An operator's console has two key switches side by side, and this part gives them a common label. The switches sit 60 mm apart on a flat painted panel, and each has a round collar of 30 mm diameter. Measured from the point midway between them, neighbouring controls begin 73 mm to the left and 77 to the right, and a raised frame begins 50 above and 44 below. Operators wear gloves and wipe the panel with mild cleaner. Thirty consoles are built a year.

A label that surrounds both switches can't be assigned to the wrong one. White ABS, 1 mm thick, gives good contrast for the text, resists the cleaner and bonds flat to the panel.

The plate is 112 x 62. That keeps 17 mm or more to the controls at its sides and 13 or more to the frame. Two holes of 31 pass the 30 mm collars with 0.5 all round, so the plate can be bonded on before the switches go in.

Above and below the holes 15.5 mm remain for text, and 29 between them. The corners have a radius of 2, so that a glove doesn't lift them. A laser cuts outline and holes together, which suits this small number.

The model, in CadQuery:

```python
"""Key plate."""

import cadquery as cq

CHART_T = 1
KEY_XS = (-22, 38)
KEY_PLATE = (112, 62)


def middle(span):
    return (span[0] + span[1]) / 2


plate = (
    cq.Workplane("XY")
    .rect(*KEY_PLATE)
    .extrude(CHART_T)
    .edges("|Z")
    .fillet(2)
)
key_holes = (
    cq.Workplane("XY")
    .pushPoints([(x - middle(KEY_XS), 0) for x in KEY_XS])
    .circle(31 / 2)
    .extrude(CHART_T)
)

result = plate.cut(key_holes)
```
